Something has to lock a toy's arm to its body, pushed in from outside by a child's thumb, with no glue. Arm and body wall are two 4 mm MDF boards lying face to face, and both will get an opening to suit, up to 18 mm long horizontally. Inside the wall sits a motor, so nothing may stand out there. Lifting the toy by its body turns the arm with 41 N mm, a child leaning on its head with 140, and this piece alone resists that. The leg swings in the plane just outside the arm, up to 9 mm below the middle of the opening. Clubs may want to pull it out again. The workshop has a laser and makes 6,000 a year.

A round peg would let the arm turn, and two pegs are one more thing to lose. One wide, flat key stops the rotation by its length. I cut it by laser from the same 4 mm MDF. The board's thickness varies from batch to batch, so the height of both openings must follow it. The shank is plain, so the openings must also grip it: crush ribs in them, 0.35 mm tight on its width and 0.2 mm on its thickness, hold it without glue and still let it be pulled out.

The shank is 16.5 mm wide. At worst 140 N mm act as a couple over about 11 mm, or 13 N at each end, which the board's edges bear. It is 8 mm long, just the two boards, and ends flush inside, clear of the motor. The tip has 0.5 mm chamfers to find the opening.

A head 22 mm wide and 4 mm high stops it at the right depth and gives thumb and fingernail a hold. It is only as thick as the board, so it stays about 7 mm above the leg's highest point. Its outer corners are rounded to 1.5 mm for the thumb.

The model, in build123d:

```python
"""Shoulder key."""

from build123d import *

T = 4  # slots follow the thickness of each batch of board
LEAD_IN = 0.5
KEY_W = 16.5
KEY_HEAD = 22
PIN_HEAD_R = 1.5


def both_sides(half):
    """An outline that is symmetric about X = 0, from its right half."""
    return [*half, *[(-x, y) for x, y in reversed(half)]]


def t_pin(head_w, shank):
    """A flat pin: the head below Y = 0, and above it a shank of which this is the right half."""
    with BuildSketch() as pin:
        Polygon(*both_sides([(head_w / 2, -T), (head_w / 2, 0), *shank]), align=None)
        fillet(pin.vertices().group_by(Axis.Y)[0], PIN_HEAD_R)
    return pin.sketch


def tenon(width, start, end):
    """The right half of a plain tenon along Y, with its lead-in."""
    return [(width / 2, start), (width / 2, end - LEAD_IN), (width / 2 - LEAD_IN, end)]


with BuildPart() as key:
    extrude(t_pin(KEY_HEAD, tenon(KEY_W, 0, 2 * T)), amount=T / 2, both=True)

result = key.part
```
